- Guides a large sheet-metal cover sideways on to a hull while two people lower it.
- Stands on the inner face of the hull's steel rim tube, 15 mm high with rounded corners. Datum: that face, and the tube's underside.
- The cover's inward flange, 1.9 mm thick, comes to rest with its underside 21.5 mm up. Its edge then stands 1 mm outside the datum face.
- It should catch a cover that comes down 5 mm off line.
- Load: knocks from the cover. Nothing rests on it.
- Leads and hands pass close by when the hull is open.
- 240 a year, two on each side of the hull.

Knocks and a weld call for a plain piece of plate: 4.76 mm S235, laser cut, set on edge against the rim tube and welded there.

The edge facing the cover lies in line with the tube's inner face, so the seated flange has 1 mm of play. It runs straight up to 25.5 mm, about 2 mm above the top of the seated flange. From there a slant falls back 6 mm over the last 12 mm. With the play, it catches a cover up to 7 mm off line.

The tongue is 14 mm deep, which leaves 8 mm of metal at the tip. It starts 1 mm above the tube's underside. The two inner corners have a 3 mm radius, for the sake of leads and hands.

CAD program (build123d, mm):

```python
"""Cover tongue. X runs inward from the rim's inner face, and Y up from its underside; the slant leads the cover in."""

from math import acos, sin, tan
from build123d import *

T_PLATE = 4.76
RIM_H = 15
TUB_TOP = 366
GASKET_GAP = 6.5
TONGUE_W = 14
TONGUE_UP = 16
COVER_Z = TUB_TOP + RIM_H + GASKET_GAP


def outline(points):
    """A face through corners (x, y), (x, y, radius) or (x, y, -chamfer)."""
    ends = []
    for before, here, after in zip([points[-1], *points], points, [*points[1:], points[0]]):
        corner, size = Vector(*here[:2]), here[2] if len(here) > 2 else 0
        back, on = (Vector(*before[:2]) - corner).normalized(), (Vector(*after[:2]) - corner).normalized()
        half = acos(max(-1, min(1, back.dot(on)))) / 2
        reach = size / tan(half) if size > 0 else -size
        crown = corner + (back + on).normalized() * (size / sin(half) - size) if size > 0 else None
        ends.append((corner + back * reach, crown, corner + on * reach))
    edges = []
    for (start, crown, end), (following, _, _) in zip(ends, [*ends[1:], ends[0]]):
        if crown is not None:
            edges.append(Edge.make_three_point_arc(start, crown, end))
        elif (end - start).length > 1e-6:
            edges.append(Edge.make_line(start, end))
        if (following - end).length > 1e-6:
            edges.append(Edge.make_line(end, following))
    face = Face(Wire(edges))
    return face if face.normal_at().Z > 0 else -face


top = COVER_Z - TUB_TOP + TONGUE_UP
with BuildPart() as part:
    extrude(outline([(0, 1), (TONGUE_W, 1, 3), (TONGUE_W, top, 3), (6, top), (0, top - 12)]), T_PLATE / 2, both=True)

result = part.part
```
